- Closes the front or rear of a survey rover's welded frame, at the top and at the bottom. 120 a year.
- Datum: middle of the beam's length; y runs across the rover.
- Two 25 mm square rails butt against its back at y = ±257.5. Their outer sides, at ±270, are the frame's width.
- Two 25 mm square uprights stand between the upper and lower beam at y = ±100, flush with the front.
- A sheet panel lies on the front and wraps round the corners with an inside radius of 48 mm, tangent to the front and to y = ±270. Its M5 screws sit at y = ±176, at mid-height.
- The lower beam also takes M5 screws from below at ±180, at mid-depth, and M8 towing eyes in front at ±150, each pulled with up to 1.4 kN.
- Outdoors, with road salt.

The towing eyes load this beam most. Two pulls of 1.4 kN, 107.5 mm inside the rails, bend it with 150 N m. A 50 x 25 x 1.5 mm tube laid flat has its depth in that direction. Even with the eyes' holes counted as open, the stress is about 100 MPa, well within S235.

A square end would poke through the panel's rounded corner. Both ends are therefore sawn at 45 degrees, from 540 mm at the back to 440 at the front. The back still covers the rails fully.

The wall is too thin for threads. The M5 places get 7 mm countersunk holes for blind rivet nuts. The eyes get 14.2 mm holes through front and back, countersunk to 16, so that a tapped sleeve can be welded in and its seam dressed flush. The sleeves' holes are drilled before welding, the screw holes in a jig after it, because the frame moves with the heat. Upper and lower beams share one drilling pattern, which saves a variant.

The model, in CadQuery:

```python
"""End beam."""

import cadquery as cq

RIVET_HOLE = 7
RIVET_HEAD = 8
TUBE, BEAM, TUBE_WALL, TUBE_R = 25, 50, 1.5, 4
FRAME_Y = 270
BELLY_HOLE_Y = 180
TOW_Y = 150
TOW_SLEEVE_HOLE = 14.2
TOW_SLEEVE_SEAM = 16
LOUVRE_Y = 176
SIDES = (-1, 1)


def sunk_holes(body, face, points, d=RIVET_HOLE, rim=RIVET_HEAD):
    """Countersunk, through one wall of a tube."""
    return body.copyWorkplane(face).pushPoints(points).cskHole(d, rim, 90, depth=TUBE_WALL)


FRONT = cq.Workplane("YZ", origin=(BEAM / 2, 0, 0))
BACK = cq.Workplane("ZY", origin=(-BEAM / 2, 0, 0))
BOTTOM = cq.Workplane("YX", origin=(0, 0, -TUBE / 2))

beam = (
    cq.Workplane("XZ")
    .rect(BEAM, TUBE)
    .extrude(FRAME_Y, both=True)
    .edges("|Y")
    .fillet(TUBE_R)
    .faces("|Y")
    .shell(-TUBE_WALL)
)
for s in SIDES:  # mitred, to lie inside the hull's round corners
    mitre = (
        cq.Workplane("XY")
        .polyline([
            (-BEAM, s * (FRAME_Y + BEAM / 2)),
            (BEAM, s * (FRAME_Y - 1.5 * BEAM)),
            (BEAM, s * (FRAME_Y + BEAM / 2)),
        ])
        .close()
        .extrude(TUBE, both=True)
    )
    beam = beam.cut(mitre)

beam = sunk_holes(beam, FRONT, [(s * LOUVRE_Y, 0) for s in SIDES])
beam = sunk_holes(beam, BOTTOM, [(s * BELLY_HOLE_Y, 0) for s in SIDES])
beam = sunk_holes(beam, FRONT, [(s * TOW_Y, 0) for s in SIDES], TOW_SLEEVE_HOLE, TOW_SLEEVE_SEAM)
beam = sunk_holes(beam, BACK, [(0, s * TOW_Y) for s in SIDES], TOW_SLEEVE_HOLE, TOW_SLEEVE_SEAM)

result = beam
```
